- Drives a valve actuator's worm wheel and must resist being driven back, so its lead angle stays under 5°.
- Datum: the wheel's axis, at x = 0.
- Wheel: bronze, 36 teeth, module 1.5, 36 mm from the worm's axis; reduction 36 : 1, right-handed.
- Supports: a plain bush Ø12 from x -48 to -38; a double-row ball bearing 12 x 28 x 12 from x 53 to 65, which takes all thrust.
- Input: a spur wheel, bore 10 with a 3 mm keyway, from x 75 to 85.
- It goes in from the +x end, through a tunnel that narrows to Ø23.
- Thrust 1.2 kN both ways; input torque up to 4.2 N m at about 90 rpm.
- Greased for life. Yearly need: 3,000.

A reduction of 36 on 36 teeth means a single start. The wheel's pitch radius is 27.1 mm, which leaves 8.9 mm for the worm. So its pitch diameter is 17.8 mm and its lead angle asin(1.5 / 17.8) = 4.8°.

The thread is 24 mm long, about five turns, and 20.8 mm across, so it passes the tunnel. Beside it the shaft drops to 12 mm, below the 14 mm thread root, so the tool runs out freely at both ends.

Even if the whole shaft were 12 mm, the wheel's side push of about 480 N would bend it by only 0.05 mm over the 102 mm between supports.

A 15 mm collar and a circlip hold the bearing's inner ring, so thrust passes both ways. The spur wheel sits on a keyed 10 mm end behind its own circlip. The piece is turned from 42CrMo4 bar that is already quenched and tempered, and ground on its seats.

CAD program (build123d, mm):

```python
"""Motor worm, drawn along z: the brief's x is z here, with the same zero at the wheel's axis."""

from math import asin, cos, pi, radians, tan
from build123d import *

X, Y, Z = Vector(1, 0, 0), Vector(0, 1, 0), Vector(0, 0, 1)


def steps(start, *lands, edge=0.5):
    """(radius, height) points of a shaft with chamfered ends, from lands of (diameter, end); a third number is the length of a cone before that land."""
    starts = [start] + [land[1] for land in lands]
    (r0, z0), *middle, (r1, z1) = [(d / 2, z) for (d, end, *cone), begin in zip(lands, starts) for z in (begin + sum(cone), end)]
    return [(0, z0), (r0 - edge, z0), (r0, z0 + edge), *middle, (r1, z1 - edge), (r1 - edge, z1), (0, z1)]


FLOOR_X = 65
SPUR_W = 10
WORM_M = 1.5
WORM_D = 17.8
WORM_L = 24
BEARING_W = 12
WORM_BUSH_X = -48
BEARING_X = FLOOR_X - BEARING_W
SLOW_X = 75
KEY_W = 3
KEY_L = 8
KEY_FLOOR = 3.2
MOTOR_WORM = steps(WORM_BUSH_X, (11.97, -WORM_L / 2), (WORM_D + 2 * WORM_M, WORM_L / 2), (12, 24), (15, BEARING_X), (12.01, FLOOR_X), (11.5, FLOOR_X + 1.1),
                   (11.97, SLOW_X), (9.98, SLOW_X + SPUR_W), (9.6, SLOW_X + SPUR_W + 1.1), (9.98, 88))


def outline(*points):
    """A face through (u, v) points; a third number rounds that corner."""
    with BuildSketch() as sketch:
        turning = sum(a[0] * b[1] - b[0] * a[1] for a, b in zip(points, points[1:] + points[:1]))
        Polygon(*[p[:2] for p in points][::1 if turning > 0 else -1], align=None)
        for u, v, r in (p for p in points if len(p) == 3):
            fillet(sketch.vertices().sort_by_distance((u, v, 0))[0], r)
    return sketch.sketch


def turn(profile, axis=Axis.Z, mode=Mode.ADD):
    """Revolves (radius, height) points about the axis."""
    across = Y if axis.direction == X else X
    with BuildSketch(Plane(axis.position, across, across.cross(axis.direction))) as section:
        add(outline(*profile))
    return revolve(section.sketch, axis, mode=mode)


def lead(module, worm_d):
    return pi * module / cos(asin(module / worm_d))


def worm_groove(module, worm_d, length):
    """Cuts a right-handed thread with 20 degree flanks."""
    pitch, r = lead(module, worm_d), worm_d / 2
    corners = [(r + h * module, side * (pitch / 4 + h * module * tan(radians(20)))) for h, side in ((-1.25, -1), (1.2, -1), (1.2, 1), (-1.25, 1))]
    one_turn = Solid.sweep(Plane.XZ * outline(*corners).face(), Edge.make_helix(pitch, pitch, r), is_frenet=True)
    count = int(length / 2 / pitch) + 1
    for k in range(-count, count):
        add(Pos(0, 0, k * pitch) * one_turn, mode=Mode.SUBTRACT)


def keyseat(z):
    with BuildSketch(Plane((KEY_FLOOR, 0, z), Z, X)) as seat:
        SlotOverall(KEY_L, KEY_W)
    extrude(seat.sketch, KEY_W, mode=Mode.SUBTRACT)


with BuildPart() as worm:
    turn(MOTOR_WORM)
    worm_groove(WORM_M, WORM_D, WORM_L)
    keyseat(SLOW_X + SPUR_W / 2)

result = worm.part
```
